- Takes the thrust between a rover's rolling front arch and its hull when the rover skids round.
- Two a year.
- Datum: the steel washer, 30 mm across, on which it is mounted. A stainless wear surface faces it at 13.5 mm.
- Running gap wanted: 0.3 mm, reset with shims as it wears.
- Held by an M6 button-head screw (head 10.5 x 3.3) through a steel sleeve, 8 outside and 6 long, that stands on the washer.
- Load: 1.2 kN, square to the face.
- Motion: slow sliding, ±15° on a 180 mm radius.
- Dusty; grease not allowed.

Slow, dry sliding on stainless steel suits acetal, and 30 mm bar can be finished on the lathe alone. The pad is 13.2 mm thick, which leaves the 0.3 mm gap.

After the 1 mm edge chamfer and the 11 mm counterbore, about 520 mm² bears on the plate, so 1.2 kN gives 2.3 MPa. The chamfer also keeps the edge from scraping up grit.

The counterbore is 7.3 mm deep and leaves 5.9 mm of plastic beside the 6 mm sleeve. The screw therefore clamps steel, and the acetal can't creep and loosen it. The head ends 3.9 mm below the face, and that is the wear allowance.

The part in OpenSCAD (millimetres):

```openscad
// Slide pad. Bears on the wear plate when the rover skids round, which spares the pin. It is changed with the arch drawn off its pin.

$fn = 96;

WHEELBASE = 1000;
PLATE = 3;  // arches, rings, bulkheads and frame plates
MOUNT_W = 56;
ARCH_IN = MOUNT_W / 2;
ARCH_OUT = ARCH_IN + PLATE;
HULL_L = 904;
GAP = WHEELBASE / 2 - ARCH_OUT - HULL_L / 2;  // between the hull and each arch
COUNTERBORE = 11;  // for the head of an M6 screw
PAD_D = 30;
// takes the screw's preload off the plastic, and leaves 4 of wear above its head
PAD_SLEEVE_D = 8;
PAD_SLEEVE_L = 6;
// shims from 0.1 up are chosen to give this running gap, and added as the pad wears
PAD_WASHER = [PAD_D, 6.4, 1.5];
PAD_SHIM = 0.5;
PAD_GAP = 0.3;
WEAR_T = 1.5;
PAD_SEAT = PAD_SHIM + PAD_WASHER[2];
PAD_T = GAP - PAD_SEAT - PAD_GAP - WEAR_T;
PAD_CHAMFER = 1;
PAD_SINK = PAD_T - PAD_SLEEVE_L + 0.1;  // the sleeve stands proud, so that the screw's head bears on steel

eps = 0.01;

module pad() {
    difference() {
        rotate_extrude()
            polygon([
                [0, 0],
                [PAD_D / 2, 0],
                [PAD_D / 2, PAD_T - PAD_CHAMFER],
                [PAD_D / 2 - PAD_CHAMFER, PAD_T],
                [0, PAD_T]
            ]);
        translate([0, 0, -eps])
            cylinder(r = PAD_SLEEVE_D / 2 + 0.05, h = PAD_T + 2 * eps);
        translate([0, 0, PAD_T - PAD_SINK])
            cylinder(d = COUNTERBORE, h = PAD_SINK + eps);
    }
}

pad();
```
